A lifting frame, 15 mm aluminium plate, has a window 255 mm high between two uprights 32.5 mm wide. The table on top puts 30 N at 52.5 mm behind the plate's middle, and the frame nods. Design the stiffener for the front of each upright; one design serves both sides.

From the stiffener's centre line, the frame's front face and its foot:
- M4 screws come through the frame at 60, 155, 250, 345 and 440 mm up and stand out 9.5 mm.
- The table's support plate lies on top, 470 mm up. One M5 screw enters 10 mm deep, 15 mm forward. The plate's front edge runs at 45°: 32.5 mm forward on the centre line, less toward the outside. Stay under it.
- Screw pockets of 6.5 mm lie 10 mm to either side and must stay open to a key.
- A fixed sheet stands 9 mm inboard, and a cover 43.5 mm forward.

It rides on the lift, so weight counts. 300 a year.

Depth stiffens far more than width, so each rib is a flat bar on edge: aluminium 6061-T6, 10 mm wide and 37 mm deep, milled square and anodised. Its second moment is 10 × 37³ / 12 = 42,200 mm⁴, against 9,100 mm⁴ for the upright behind it. Even if the screws tied the two together loosely, the nod over 200 mm would fall from 0.06 to about 0.01 mm.

The 10 mm width leaves 2.5 mm of metal on each side of the M5 thread and 1.75 mm to the screw pockets. It passes the fixed sheet at 4 mm. The 37 mm depth leaves 6.5 mm to the cover.

From 352 mm up, the front edge tapers to 27 mm at the top. The support plate's slanting edge is 27.5 mm forward above the rib's outer face, so the rib ends under it. The foot has a 10 × 6 mm bevel. All threads lie on the centre line, so the same piece fits left and right.

The model, in build123d:

```python
"""Frame rib."""

import math
from functools import cache
from typing import NamedTuple
from build123d import *

UP, DOWN, LEFT, RIGHT, FRONT, BACK = (0, 0, 1), (0, 0, -1), (-1, 0, 0), (1, 0, 0), (0, -1, 0), (0, 1, 0)
SIDES = (-1, 1)
ON = (Align.CENTER, Align.CENTER, Align.MIN)
PITCH = {3: 0.5, 4: 0.7, 5: 0.8, 6: 1, 8: 1.25}
CLEARANCE = {3: 3.4, 4: 4.5, 5: 5.5, 6: 6.6}
WASHER = {3: (7, 3.2, 0.5), 4: (9, 4.3, 0.8), 5: (10, 5.3, 1)}  # ISO 7089: outside, bore, thickness
toothed_t = 0.4
stroke, overtravel = 260, 3
thin_sheet, sheet = 1, 1.5
base_w, base_t = 205, 12
prong_out = 57
column_y = 71
column_t = 15
column_top = 435
column_back = column_y + column_t
ear_z = 406
column_rib_x, column_rib_t, column_rib_d = 64, 12, 54
column_side, rear_y = column_rib_x + column_rib_t / 2, column_back + column_rib_d
top_plate_t = 12
top_plate_float = 0.8  # each way on its screws, to set the ball screw parallel to the rails
column_mid = column_y + column_t / 2
column_screw_x, column_screw_ys, column_screw_zs = 38, (100, 128), range(40, 401, 120)
top_screw_x, top_screw_y = 45, 120
rail_x, block_holes = 77.5, 20
rail_l = 420
rail_z = 14
rail_end = 10
rail_pitch = 25
rail_grip = 3.5
shoulder = 2
rail_y = column_y + shoulder
block_zs = (315, 395)
bumper_h = 20
axis_y = 105
housing_z = 66
housing_h = 21
shim_t = 0.5  # in front of the housing; picked from 0.3 to 0.8 at assembly, to bring the screw's foot under the nut
housing_front = column_back + shim_t
housing_d = 2 * (axis_y - housing_front)
housing_screw_x = 24
housing_grip = 24
cap_t = 4
cap_circle = 29
cap_gap = 0.7  # under the flange, so that the spigot clamps two outer rings that are each 0.25 under size
nut_z = 376
flange_t = 10
flange_circle = 32
nut_bracket_screw_x, nut_bracket_screw_zs = 15, (386, 402)
brake_h = 14
brake_circle = 42
brake_z = column_top + top_plate_t
dust_cap_h = 25
dust_cap_circle = 58
motor_y = 18
stand_w = 78
stand_d = 46
stand_top = 116
motor_plate_t = 5
leg_t = 8
foot_t = 6
leg_x, motor_plate_z = (stand_w - leg_t) / 2, stand_top - motor_plate_t
foot_screw_x, stand_screw_y = 44, 16.5
stand_front = motor_y - stand_d / 2
stand_cover_zs = (34, 100)
liner_screw_x = 76
liner_screw_ys = (14, 32)
neck_h = 11
motor_z = stand_top + neck_h
motor_circle = 22
shaft_block_screw_y = 14
shaft_block_screw_z = 70
well_z = 83
retainer_screw_x = 13
frame_w, frame_t, frame_y, frame_top = 190, 15, 45, 765
frame_back, frame_mid = frame_y + frame_t, frame_y + frame_t / 2
frame_foot = base_t + bumper_h + overtravel + stroke
frame_h = frame_top - frame_foot
frame_rib_t, frame_rib_d, frame_rib_end, frame_rib_knee_z = 10, 37, 27, 647  # above the knee it tapers to stay under the sub-plate
frame_rib_drop = 6  # the bevel at its foot
frame_rib_screw_zs = range(355, 736, 95)
shield_x = 67.5
shield_zs = (432, 565, 698)
flag_z = 338
flag_h = 28
flag_screw_zs = (368, 392)
sub_plate_screw_xs = (69, 87)
sub_plate_screw_y = 30
level_r = 114
level_angles = (270, 30, 150)
level_l = 35
level_head = 6.4
pull_sunk = 5  # a pull screw inside each levelling screw draws the platform onto it
seat_floor = 2
platform_t = 8
platform_z = 790
platform_top = platform_z + platform_t
apron_screw_x, apron_screw_ys = 98, (0, 92)
guide_h = 10
h_bar_w = 5
groove_play = 0.05
groove_adjust, guide_adjust = 0.5, 0.75  # each way
guide_front_screw, guide_rear_screw, guide_front_grip = (79, -12), (80, 12), 5
groove_w = h_bar_w + groove_play
centre_screw_x, centre_screw_y, centre_grip = 18, 6, 3.5  # y: from the groove's flank
centre_recess = 1.5
button_x = 35
holder_h = 23
holder_screw_y = 13
sensor_t = 7
sensor_holes = 19
sensor_hole_y = 11.5
beam_x, beam_y = (frame_w + sheet) / 2, 94
limit_trip = 1.5  # the limits trip this far beyond the stroke
home_z, bottom_z = flag_z + flag_h, flag_z - stroke
travel_beams = [(-1, home_z, 0), (1, home_z, limit_trip), (1, bottom_z, -limit_trip)]  # side, height, setting: home, upper limit, lower limit
ledge_t = 5
ledge_screws = (12.5, 20.5)
bar_x = 147
bar_y = 127.5
bar_w = 20
bar_z1 = 762
standoff_zs = (319, 399)
top_block_h = 43
top_block_screw_y = 6
ear_screw_y = 79
skirt_screw_ys, skirt_screw_z = (36, ear_screw_y), 7
rear_cover_zs = (40, 230, 420)
bracket_w = 2 * (prong_out + sheet)
bracket_y = -22
opening_zs = ((33, 93), (115, 187))
bracket_screw_ys = (-14, -3)
amplifier_z = 222.5
amplifier_holes = (-2, 16)
post_y = -14
post_z = 120
post_l = 31.5
post_end = bracket_w / 2 + post_l
p_clip_t = 2
lug_x = -60
lug_y = 26
lug_t = 0.8
table_lug_x, table_lug_y = 8, 146
small_ferrite_d = 19
case_rounding = 0.4
front_ferrite_y = -122
tie_ear_y = 9
tie_ear_t = 2
board_t = 1.6
board_holes = 90
guard_t = 2
pillar_l = 15
board_z = 15  # the height of its feet
board_x, board_reach, board_turn = 4, 55, 39  # reach: from the sill that it lies on to its middle
board_top = board_z + board_t
guard_z = board_top + pillar_l
board_earth = (17, -14)
frame_ribs_at = [Pos(s * rail_x, frame_y, frame_foot) for s in SIDES]
centre_bars_at = [Pos(0, axis_y + s * groove_w / 2, platform_top) * Rot(Z=90 - 90 * s) for s in SIDES]
earth_at = Pos(lug_x, lug_y, base_t) * Rot(Z=-90)
table_earth_at = Pos(table_lug_x, table_lug_y, platform_z) * Rot(X=180)
bracket_tie_at = Pos(-bracket_w / 2, post_y + tie_ear_y, post_z) * Rot(Y=-90)
bracket_nut_at = bracket_tie_at * Pos(0, -tie_ear_y, -sheet) * Rot(X=180)
sill_z, case_r = opening_zs[0][0], case_rounding * small_ferrite_d
board_run, board_rise = bracket_y - (front_ferrite_y - small_ferrite_d / 2 + case_r), sill_z - (small_ferrite_d - case_r)
board_lean = math.degrees(math.atan2(board_rise, board_run) - math.asin(case_r / math.hypot(board_run, board_rise)))
board_at = Pos(board_x, bracket_y, sill_z) * Rot(X=board_lean) * Pos(0, -board_reach, -board_z) * Rot(Z=board_turn)
board_earth_at = board_at * Pos(*board_earth, board_z) * Rot(X=180)
board_nut_at = board_earth_at * Pos(Z=2 * lug_t + toothed_t)


def facing(point, way):
    """A place whose z axis points along way."""
    return Location(Plane(origin=point, z_dir=way))


def circle_of(y, z, diameter, angles):
    return [(diameter / 2 * math.cos(math.radians(a)), y + diameter / 2 * math.sin(math.radians(a)), z) for a in angles]


def row(way, points):
    return [facing(p, way) for p in points]


def pairs(way, points):
    """Each point and its mirror image across x = 0, the left ones first."""
    return [facing((s * x, y, z), (s * way[0], way[1], way[2])) for s in SIDES for x, y, z in points]


class Screws(NamedTuple):
    """A screwed joint. The places lie on the tapped face and point toward the heads; grip lies under a head, sunk is its counterbore.
    With adjust, the holes let the piece be set so far each way."""
    standard: str
    m: int
    length: int
    places: list
    grip: float
    sunk: float = 0
    adjust: float = 0

    @property
    def clearance(self):
        return self.m + 2 * self.adjust if self.adjust else CLEARANCE[self.m]

    @property
    def heads(self):
        return [place * Pos(Z=self.grip) for place in self.places]


CAP, BUTTON = "ISO4762", "ISO7380"
DIAGONALS = (45, 135, 225, 315)
rail_holes = range(rail_end, rail_l, rail_pitch)
block_pattern = [(u * block_holes / 2, v * block_holes / 2) for u in SIDES for v in SIDES]
board_pattern = [(u * board_holes / 2, v * board_holes / 2) for u in SIDES for v in SIDES]
travel_sensors_at = [Pos(s * beam_x, beam_y, z + setting - sensor_t / 2) for s, z, setting in travel_beams]
seats_at = [Pos(p) for p in circle_of(axis_y, platform_z, 2 * level_r, level_angles)]
post_at = Pos(bracket_w / 2, post_y, post_z) * Rot(Y=90)
screws = {
    "Column screw": Screws(CAP, 5, 16, pairs(DOWN, [(column_screw_x, column_mid, base_t), *[(column_rib_x, y, base_t) for y in (column_mid, *column_screw_ys)]]), 6, 6),
    "Column rib screw": Screws(CAP, 5, 20, pairs(FRONT, [(column_rib_x, column_back, z) for z in column_screw_zs]), 9, 6),
    "Top plate screw": Screws(CAP, 5, 25, pairs(UP, [(top_screw_x, column_mid, column_top), (column_rib_x, top_screw_y, column_top)]),
                              top_plate_t + WASHER[5][2], adjust=top_plate_float),
    "Rail screw": Screws(CAP, 3, 10, pairs(FRONT, [(rail_x, rail_y, rail_z + z) for z in rail_holes]), rail_grip),
    "Housing screw": Screws(CAP, 6, 35, pairs(BACK, [(housing_screw_x, column_back, housing_z + housing_h / 2)]), housing_grip, shim_t + housing_d - housing_grip),
    "Cap screw": Screws(CAP, 3, 10, row(UP, circle_of(axis_y, housing_z + housing_h, cap_circle, DIAGONALS)), cap_gap + cap_t),
    "Dust cap screw": Screws(CAP, 3, 30, row(UP, circle_of(axis_y, brake_z, dust_cap_circle, DIAGONALS)), dust_cap_h),
    "Ball nut screw": Screws(CAP, 4, 20, row(DOWN, circle_of(axis_y, nut_z, flange_circle, (30, 150, 210, 330))), flange_t),
    "Brake screw": Screws(CAP, 3, 20, row(UP, circle_of(axis_y, brake_z, brake_circle, (30, 150, 270))), brake_h),
    "Foot screw": Screws(CAP, 4, 16, pairs(UP, [(foot_screw_x, motor_y + s * stand_screw_y, base_t) for s in SIDES]), foot_t + WASHER[4][2]),
    "Shaft block screw": Screws(CAP, 4, 12, pairs(RIGHT, [(leg_x - leg_t / 2, motor_y + s * shaft_block_screw_y, shaft_block_screw_z) for s in SIDES]), 3.5, 4.5),
    "Retainer screw": Screws(BUTTON, 3, 8, pairs(UP, [(retainer_screw_x, motor_y, well_z)]), sheet),
    "Motor plate screw": Screws(CAP, 3, 10, pairs(UP, [(leg_x, motor_y + s * stand_screw_y, motor_plate_z) for s in SIDES]), motor_plate_t + WASHER[3][2]),
    "Motor screw": Screws(CAP, 3, 20, row(DOWN, circle_of(motor_y, motor_z, motor_circle, DIAGONALS)), neck_h + motor_plate_t),
    "Stand cover screw": Screws(BUTTON, 3, 6, pairs(FRONT, [(leg_x, stand_front, z) for z in stand_cover_zs]), thin_sheet),
    "Liner screw": Screws(BUTTON, 3, 8, pairs(UP, [(liner_screw_x, y, base_t) for y in liner_screw_ys]), thin_sheet),
    "Guide block screw": Screws(CAP, 3, 14, pairs(FRONT, [(rail_x + u, frame_back, z + v) for z in block_zs for u, v in block_pattern]), 11, 4),
    "Nut bracket screw": Screws(CAP, 4, 20, pairs(FRONT, [(nut_bracket_screw_x, frame_back, z) for z in nut_bracket_screw_zs]), 10.5, 4.5),
    "Frame rib screw": Screws(CAP, 4, 20, pairs(BACK, [(rail_x, frame_y, z) for z in frame_rib_screw_zs]), 10.5, 4.5),
    "Shield screw": Screws(BUTTON, 3, 8, pairs(BACK, [(shield_x, frame_back, z) for z in shield_zs]), thin_sheet),
    "Flag screw": Screws(CAP, 4, 8, pairs(RIGHT, [(frame_w / 2, frame_mid, z) for z in flag_screw_zs]), sheet),
    "Sub-plate screw": Screws(CAP, 5, 16, pairs(UP, [*[(x, frame_mid, frame_top) for x in sub_plate_screw_xs], (rail_x, sub_plate_screw_y, frame_top)]), 6, 6),
    "Pull screw": Screws(CAP, 4, 45, row(DOWN, [at.position for at in seats_at]), seat_floor + level_l + level_head - pull_sunk, pull_sunk),
    "Apron screw": Screws(BUTTON, 4, 8, pairs(DOWN, [(apron_screw_x, y, platform_z) for y in apron_screw_ys]), thin_sheet),
    "Guide front screw": Screws(CAP, 4, 12, pairs(UP, [(*guide_front_screw, platform_top)]), guide_front_grip + WASHER[4][2], adjust=guide_adjust),
    "Guide rear screw": Screws(BUTTON, 4, 18, pairs(UP, [(*guide_rear_screw, platform_top)]), guide_h + WASHER[4][2], adjust=guide_adjust),
    "Centre bar screw": Screws(BUTTON, 3, 12, [at * Pos(s * centre_screw_x, centre_screw_y, -centre_recess) for at in centre_bars_at for s in SIDES],
                               centre_recess + centre_grip + WASHER[3][2], adjust=groove_adjust),
    "Holder screw": Screws(CAP, 3, 20, row(DOWN, [(button_x + s * sensor_holes / 2, axis_y - holder_screw_y, platform_z) for s in SIDES]), 14, holder_h - 14),
    "Presence sensor screw": Screws(CAP, 3, 12, row(DOWN, [(button_x + s * sensor_holes / 2, axis_y + sensor_hole_y, platform_z - holder_h) for s in SIDES]), sensor_t),
    "Travel sensor screw": Screws(CAP, 3, 12, [at * Pos(s * sensor_holes / 2, sensor_hole_y) for at in travel_sensors_at for s in SIDES], sensor_t),
    "Sensor bracket screw": Screws(CAP, 3, 12, [facing((s * column_side, beam_y + sensor_hole_y, z - sensor_t / 2 - drop), (s, 0, 0))
                                                for s, z, _ in travel_beams for drop in ledge_screws], ledge_t),
    "Side bar screw": Screws(CAP, 6, 25, pairs(RIGHT, [(bar_x - bar_w / 2, bar_y, z) for z in standoff_zs]), 13, 7),
    "Top block screw": Screws(CAP, 4, 40, pairs(UP, [(bar_x, bar_y + s * top_block_screw_y, bar_z1) for s in SIDES]), 30, top_block_h - 30),
    "Front cover screw": Screws(BUTTON, 3, 8, pairs(RIGHT, [(base_w / 2, ear_screw_y, ear_z), *[(base_w / 2, y, skirt_screw_z) for y in skirt_screw_ys]]), sheet),
    "Rear cover screw": Screws(BUTTON, 3, 6, pairs(BACK, [(column_rib_x, rear_y, z) for z in rear_cover_zs]), thin_sheet),
    "Board bracket screw": Screws(CAP, 3, 8, pairs(RIGHT, [(prong_out, y, base_t / 2) for y in bracket_screw_ys]), sheet),
    "Amplifier screw": Screws(BUTTON, 3, 8, row(BACK, [(x, bracket_y, amplifier_z) for x in amplifier_holes]), sheet),
    "Cord post screw": Screws(BUTTON, 3, 8, row(LEFT, [post_at.position]), sheet),
    "Cord clip screw": Screws(BUTTON, 3, 8, row(RIGHT, [(post_end, post_y, post_z)]), p_clip_t),
    "Bracket tie screw": Screws(BUTTON, 3, 8, [bracket_nut_at * Rot(X=180)], sheet + tie_ear_t),
    "Earth screw": Screws(CAP, 3, 8, [earth_at], toothed_t + lug_t),  # its seat and thread are masked in anodising
    "Table earth screw": Screws(CAP, 3, 8, [table_earth_at], toothed_t + lug_t),  # masked likewise
    "Board earth screw": Screws(BUTTON, 3, 8, [board_nut_at * Rot(X=180)], board_t + 2 * lug_t + toothed_t),
    "Board screw": Screws(BUTTON, 3, 6, [board_at * Pos(x, y) * Rot(X=180) for x, y in board_pattern], 0),  # kept in its feet while the board is off the bracket
    "Guard screw": Screws(BUTTON, 3, 6, [board_at * Pos(x, y, guard_z) for x, y in board_pattern], guard_t),
}


def rod(diameter, z0, z1, mode=Mode.ADD):
    with Locations((0, 0, z0)):
        Cylinder(diameter / 2, z1 - z0, align=ON, mode=mode)


def bore(diameter, z0, z1):
    rod(diameter, z0, z1, Mode.SUBTRACT)


def thread_depth(m, engaged):
    return math.ceil(engaged + 1.5 * PITCH[m])


def tap(m, engaged):
    """A blind tapped hole down from the current place, drilled three pitches past its thread."""
    depth = thread_depth(m, engaged)
    bore(m, -depth, 0)
    bore(round(m - PITCH[m], 1), -depth - 3 * PITCH[m], -depth)


def tapped_holes(at, *joints, through=0):
    """The threads of those joints, in a piece that stands at at."""
    for joint in map(screws.get, joints):
        with Locations([at.inverse() * place for place in joint.places]):
            if through:
                bore(joint.m, -through, 0)
            else:
                tap(joint.m, joint.length - joint.grip)


@cache
def make_frame_rib():
    with BuildPart() as part:
        with BuildSketch(Plane.YZ):
            Polygon((0, 0), (0, frame_h), (-frame_rib_end, frame_h), (-frame_rib_d, frame_rib_knee_z - frame_foot), (-frame_rib_d, frame_rib_drop), (-frame_rib_end, 0), align=None)
        extrude(amount=frame_rib_t / 2, both=True)
        tapped_holes(frame_ribs_at[1], "Frame rib screw", "Sub-plate screw")
    return part.part


result = make_frame_rib()
```
